A drone's two battery packs, 2 kg each, are held down by foam ribs glued under this cover at y = ±34, and in a hard landing they may push up with three times their weight. Its fixings, from the bay's centre with x aft, are M4 screws into uprights at (±76, ±103), (-112, ±40) and (99, ±89.5); the 2 mm walls below have 16 mm tabs at (±30, ±96) and (-105, ±70), a cell monitor with battery voltage on its sockets hangs underneath on M3 screws at (86, ±20), and the body is 20 mm above. The yearly quantity is 200.

Battery contacts sit close under this cover, so I choose a material that insulates: phenolic laminate, which also weighs about half as much as aluminium. A 2 mm sheet cut by router needs no tooling, and its edges stay clean, where a laser would char them to carbon, which conducts. A 1 mm cutter leaves corners of 0.5 mm radius in the slots, which the walls' tabs clear.

Each pack pushes up with 59 N, 69 mm inboard of the side uprights, which bends the sheet with 4.1 N m. Over a width of about 213 mm the section modulus is 142 mm³, so the stress is 29 MPa, modest for this laminate.

The outline is 216 x 200 mm, just over the walls. The six outer uprights stand outside them, so a small rounded lug reaches out to each screw and the rest of the edge stays tight to the bay. Slots take the walls' tabs with 0.4 mm of play, and the walls then need no screws of their own.

CAD program (CadQuery, mm):

```python
"""Bay lid."""

import cadquery as cq

CLEAR = {3: 3.4, 4: 4.5}
BAY_L = 212
BAY_W = 194
PANEL_T = 2
POSTS = [(sx * 76, sy * (BAY_W / 2 + 6)) for sx in (1, -1) for sy in (1, -1)] + [(-BAY_L / 2 - 6, sy * 40) for sy in (1, -1)]
JAMB = 10
JAMBS = [(BAY_L / 2 - PANEL_T - JAMB / 2, sy * (BAY_W / 2 - PANEL_T - JAMB / 2 - 0.5)) for sy in (1, -1)]
TAB_L, SIDE_TAB_X, FRONT_TAB_Y, TAB_PLAY = 16, 30, 70, 0.4
MONITOR = (24, 56, 12)
MONITOR_SCREW_Y = 20
MONITOR_X = BAY_L / 2 - PANEL_T - MONITOR[0] / 2

MONITOR_SCREWS = [(MONITOR_X - 6, s * MONITOR_SCREW_Y) for s in (1, -1)]


def rounded_plates(points, length, width, radius):
    return (
        cq.Workplane("XY")
        .pushPoints(points)
        .rect(length, width)
        .extrude(PANEL_T)
        .edges("|Z")
        .fillet(radius)
    )


lid = (
    rounded_plates([(-1, 0)], BAY_L + 4, BAY_W + 6, 3)
    .union(rounded_plates(POSTS[:4], 14, 13, 5))
    .union(rounded_plates(POSTS[4:], 13, 14, 5))
)

tab_slots = (
    cq.Workplane("XY")
    .rarray(2 * SIDE_TAB_X, BAY_W - PANEL_T, 2, 2)
    .rect(TAB_L + TAB_PLAY, PANEL_T + TAB_PLAY)
    .extrude(PANEL_T)
    .pushPoints([(PANEL_T / 2 - BAY_L / 2, s * FRONT_TAB_Y) for s in (1, -1)])
    .rect(PANEL_T + TAB_PLAY, TAB_L + TAB_PLAY)
    .extrude(PANEL_T)
)

holes = (
    cq.Workplane("XY")
    .pushPoints(POSTS + JAMBS)
    .circle(CLEAR[4] / 2)
    .extrude(PANEL_T)
    .pushPoints(MONITOR_SCREWS)
    .circle(CLEAR[3] / 2)
    .extrude(PANEL_T)
)

result = lid.cut(tab_slots).cut(holes)
```
